Under a battery's circuit board, 2.75 mm above the top of a steel-canned cell, bare solder and copper must not touch the can if the board or cell shifts in a shock. Measured from the middle of the board's length and the case's mid-plane, soldered tabs stand within 0.3 mm of the middle and the lead's joints begin 46 mm out; sensor holes end 6.9 mm in front of the mid-plane, and the case's ribs start 4.5 mm behind it. From 32 mm out, the board's own rear edge is only 4.3 mm behind it. The battery needs one for this stretch, 500,000 a year, in air of up to 40 °C.

The strip goes on the board's underside, where it covers the copper itself. It is 0.25 mm fish paper with an adhesive back, die-cut as a plain rectangle with 1 mm corners, which don't lift as easily as sharp ones.

Its neighbours set the size. At 44 mm long it can start 1.2 mm from the middle, clear of the tabs' solder, and end at 45.2 mm, before the lead's joints. At 10.5 mm wide it runs from 6.5 mm in front of the mid-plane to 4.0 mm behind it. That leaves 0.4 mm to the sensor holes, 0.5 mm to the ribs and 0.3 mm to the board's rear edge where it is nearest.

The model, in CadQuery:

```python
"""Short insulator. Lies under the board, over a cell.

The origin is at the strip's own centre, 23.2 mm from the board's middle and
1.25 mm in front of the case's mid-plane. The adhesive face is the upper one.
"""

import cadquery as cq

PAPER_T = 0.25
SHORT_INSULATOR = 44
INSULATOR_W = 10.5
length = SHORT_INSULATOR

result = (
    cq.Workplane("XY")
    .box(length, INSULATOR_W, PAPER_T, centered=(True, True, False))
    .edges("|Z")
    .fillet(1)
)
```
